The arm that carries a sputtering head enters the head's round RF housing through a notch. The arm is two upright steel plates, 8 mm thick and 88 mm apart inside. Close the gap between them, so that neither a finger nor much RF gets through, and brace the plates against each other: people swing the head by its rim, with up to 300 N sideways.

Heights are from the housing's lower edge, distances from the hoist's axis. The notch runs from 0 to 319 mm. Behind its lower end stands the rim of the head's base plate, up to 19 mm. The arm's plates reach from 2 to 318 mm. The housing's skin begins at 80 mm from the axis. From 152 mm upward, a steel block between the plates fills the space out to 72 mm.

One per machine, 25 machines a year.

A flat plate across the gap does both jobs. It stands square to the arm, so a sideways push loads it in its own plane, where it is stiff. Without it, the two arm plates could lean over together below the block.

It is 88 mm wide, to touch both plates, and is welded to them. S235 suits that, and laser cutting gives the rectangle straight from sheet.

Between block and housing there are 8 mm. A 5 mm sheet leaves 2 mm to the block and ends 1 mm short of the housing's round. The push shears it with only 300 N / (88 x 5 mm) = 0.7 MPa.

The web is 313 mm high. It starts 5 mm above the housing's edge and so overlaps the base plate's rim by 14 mm, which closes the bottom. Its top is level with the arm's plates, 1 mm under the notch's upper edge.

The part in OpenSCAD (millimetres):

```openscad
// Arm web. x = 0 is its face toward the hoist, 74 mm from the hoist's axis, and +x points to the housing;
// y = 0 is midway between the arm's plates; z = 0 is the web's lower edge, 5 mm above the housing's.

$fn = 96;

CHAMBER_H = 305;
WALL_Z = 952;
HEAD_Z = WALL_Z + CHAMBER_H;
ARM_Z = 1420;
ARM_H = 166;
ARM_HALF = 44;
DRUM_Z = 11;

module block(x0, x1, y0, y1, z0, z1) {
    translate([min(x0, x1), min(y0, y1), min(z0, z1)])
        cube([abs(x1 - x0), abs(y1 - y0), abs(z1 - z0)]);
}

block(0, 5, -ARM_HALF, ARM_HALF, 0, ARM_Z + ARM_H - HEAD_Z - DRUM_Z - 5);
```
